In the welded frame of a deep-sea vehicle, 12 mm bolts and threaded straps pass upright through hollow aluminium rails 100 mm high, with 8 mm walls. This part fills the gap inside the rail at each bolt, so that a clamping force of 15 kN doesn't pull the upper and lower walls together, and it must end flush with both outer faces, as a washer 24 mm across sits on one and a flat neighbour on the other. The rails can be drilled to suit it, they stand in sea water, and a year's work needs 16.

Tube does this job with one saw cut at each end. I take 20 mm outside with a 3 mm wall, in the same 6061 as the rail, so that it can be welded in.

The 14 mm bore leaves 1 mm all round a 12 mm bolt, enough for what the frame moves in welding. The ring has 160 mm², so 15 kN gives 94 MPa. Metal beside a weld bears about 110 MPa, and the rail's side walls take part of the load as well.

The length is 100 mm, the full height of the rail, so the sleeve passes through both walls and is welded at each outer face. The welds are dressed flush. A 24 mm washer then covers the tube's end and rests on the rail round it.

CAD program (CadQuery, mm):

```python
"""Rail sleeve."""

import cadquery as cq

SLEEVE = {8: (14, 2.5), 12: (20, 3), 20: (30, 4)}  # tube and wall of the sleeve that keeps a bolt from crushing a box section; its welds are dressed flush
RAIL = (50, 100, 8)

size = 12
section = RAIL

d, wall = SLEEVE[size]
tube = (
    cq.Workplane("XY")
    .circle(d / 2)
    .circle(d / 2 - wall)
    .extrude(section[1] / 2, both=True)
)

result = tube
```
